A plate shaker's table rides on three crank pins, each through a 6000 ball bearing (10 × 26 × 8 mm) that this part holds under the drive plate. Taking the plate's underside as datum, the bearing's top face lies flush with it, a pulley turns 12 mm below, and the plate has a 22 mm hole over the bearing and three 5 mm holes for M4 screws on a 35 mm circle, at 30°, 150° and 270°, so that the part can shift until it is centred on its pin. The most loaded one carries 32 N downward and 33 N that turns with the crank at 1,200 rpm, or 150 N sideways if someone holds the table against the motor; it works dry at 5 to 40 °C, adds to a mass that has to be balanced, and 9,000 are needed a year.

The sideways load turns relative to the cup, so a loose outer ring would creep in its seat. I bore the seat to 25.975 mm, 0.025 mm under the ring's nominal size. Between 20 and 40 °C aluminium outgrows the steel ring by 26 × 11.6 × 10⁻⁶ × 20 = 0.006 mm, which leaves the seat tight.

The cup is turned from 6061-T6 bar. Three weigh about 80 g; in steel they would be 230 g, all of it to be balanced.

The seat is 8 mm deep, so the drive plate closes it and traps the ring from above. Below, a 2 mm floor with a 22 mm hole touches only the outer ring. The total height of 10 mm clears the pulley by 2 mm.

With an outside diameter of 44 mm, the M4 threads have 2.5 mm of metal on either side. Friction holds the cup where it is set: at a coefficient of 0.15, 150 N needs 1,000 N of clamping, or 330 N a screw.

CAD program (CadQuery, mm):

```python
"""Bearing cup. z = 0 is its underside; the drive plate's underside lies on its top, at z = 10."""

import math
import cadquery as cq

BEARING_D = 26
BEARING_W = 8
BEARING_LIP = 22
CUP_BORE = BEARING_D - 0.025
CUP_D, CUP_FLOOR, CUP_PCD = 44, 2, 35
CUP_SCREWS = [(CUP_PCD / 2 * math.cos(a), CUP_PCD / 2 * math.sin(a)) for a in map(math.radians, (30, 150, 270))]

result = (
    cq.Workplane("XY")
    .circle(CUP_D / 2)
    .extrude(CUP_FLOOR + BEARING_W)
    .faces(">Z")
    .workplane(origin=(0, 0, 0))
    .cboreHole(BEARING_LIP, CUP_BORE, BEARING_W)
    .pushPoints(CUP_SCREWS)
    .hole(4)
)
```
